On an aircraft's outrunner motor this part joins shaft, magnet ring and propeller, and it turns at up to 12,800 rpm. Heights are from the motor's foot. The shaft, 6.03 mm, has a collar whose upper face is at 47 mm. The steel ring, 48 H7 bore and 52 mm outside, ends at 45 mm. Fourteen magnets, each a 15° arc, line its bore up to 42 mm and need even spacing. The fixed coils reach up to 44.5 mm and 19 mm out, and their iron core up to 41 mm and 21 mm out. The propeller's nylon hub, 21 mm across with a 6 mm bore, sits at 58 mm under an M6 nut drawn to 4 N m, and is changed often. The joints pass 1.25 N m, from -10 °C upward. Hot air from the coils has to escape. Needed: 2,400 a year.

Everything here must run true, so spigot and shaft bore are turned in one chucking. Aluminium 7075-T6 keeps the part light and its teeth sharp through many propeller changes.

The spigot is 48.08 h7, which makes it 0.03 to 0.08 mm tight in the ring. At -10 °C the aluminium shrinks 0.017 mm more than the steel, so the loosest pair still grips; its torque in the cold is to be tested. The spigot reaches down to 39 mm, and 14 notches in its end, each 15.4° wide and 3 mm deep, space the magnets without a jig.

The shaft is pressed into a bore about 10 mm long, and the cap's floor at 47 mm rests on the collar, 2.5 mm above the coils.

The propeller's seat is 18 mm across. Its 24 radial teeth bite into the nylon when the nut is drawn down, so the drive doesn't depend on friction alone. Between seat and rim the cap is a cone with six openings, which let the air out and leave spokes 4 mm wide.

CAD program (FreeCAD, mm):

```python
"""Bell cap."""

import math
import FreeCAD as App
import Part
from FreeCAD import Vector

POLES = 14
MAGNET_ARC = 15
BELL_D = 52
RING_BORE = 48
RING_TOP = 45
CAP_SPIGOT, CAP_BORE, CAP_FLOOR, CAP_PRESS = 3, 45, 47, 0.08
COMB_H, COMB_ARC = 3, MAGNET_ARC + 0.4  # notches in the spigot's end, which space the magnets
CAP_RIM, CAP_CONE_TOP, SEAT_D, SEAT_Z = 49.5, 55, 18, 58
SERRATIONS, SERRATION_LAND, SEAT_CHAMFER = 24, 0.3, 1  # teeth that bite into the propeller's hub
SPOKES, SPOKE_W, VENT_IN, VENT_OUT, VENT_CORNER = 6, 4, 10.5, 22, 2.2
SHAFT_D = 6


def polar(angle, x, y=0):
    """The point x along and y beside the radius at that angle."""
    a = math.radians(angle)
    return (x * math.cos(a) - y * math.sin(a), x * math.sin(a) + y * math.cos(a))


def polygon(points):
    return Part.makePolygon(points + points[:1])


def around(shape, count):
    return [shape.rotated(Vector(0, 0, 0), Vector(0, 0, 1), i * 360 / count) for i in range(count)]


def turned(profile):
    """A solid of revolution about z through (radius, z)."""
    face = Part.Face(polygon([Vector(r, 0, z) for r, z in profile]))
    return face.revolve(Vector(0, 0, 0), Vector(0, 0, 1), 360)


def cap_vents():
    base = Vector(0, 0, RING_TOP)
    ring = Part.makeCylinder(VENT_OUT, SEAT_Z, base).cut(Part.makeCylinder(VENT_IN, SEAT_Z, base))
    spoke = Part.makeBox(VENT_OUT, SPOKE_W, SEAT_Z + 2, Vector(1, -SPOKE_W / 2, RING_TOP - 1))
    vents = []
    for vent in ring.cut(around(spoke, SPOKES)).Solids:
        corners = [e for e in vent.Edges if e.BoundBox.ZLength > SEAT_Z / 2]
        vents.append(vent.makeFillet(VENT_CORNER, corners))
    return vents


def serration_depth(radius):
    """Of the 90-degree grooves in the propeller's seat, which leave an even land on each tooth."""
    return radius * math.tan(math.pi / SERRATIONS) - SERRATION_LAND / 2


spigot, rim, bore, low = (RING_BORE + CAP_PRESS) / 2, BELL_D / 2, SHAFT_D / 2, RING_TOP - CAP_SPIGOT - COMB_H
body = turned([(bore + 0.3, CAP_FLOOR), (CAP_BORE / 2, CAP_FLOOR), (CAP_BORE / 2, low), (spigot - 0.4, low), (spigot, low + 0.4), (spigot, RING_TOP), (rim, RING_TOP),
               (rim, CAP_RIM - 1.5), (rim - 1.5, CAP_RIM), (SEAT_D / 2, CAP_CONE_TOP), (SEAT_D / 2, SEAT_Z), (bore + SEAT_CHAMFER, SEAT_Z), (bore, SEAT_Z - SEAT_CHAMFER), (bore, CAP_FLOOR + 0.3)])
vents = cap_vents()

sections = []
for x in (bore, SEAT_D / 2 + 1):
    deep = serration_depth(x)
    sections.append(polygon([Vector(x, 0, SEAT_Z - deep), Vector(x, deep + 0.1, SEAT_Z + 0.1), Vector(x, -deep - 0.1, SEAT_Z + 0.1)]))
groove = Part.makeLoft(sections, True, True)

notch = Part.Face(polygon([Vector(*polar(side * COMB_ARC / 2, r), low)
                           for side, r in ((-1, VENT_OUT - 1), (-1, rim), (1, rim), (1, VENT_OUT - 1))])).extrude(Vector(0, 0, COMB_H))

cap = body.cut(vents)
cap = cap.cut(around(notch, POLES))
cap = cap.cut(around(groove, SERRATIONS))

result = cap
Part.show(result)
```
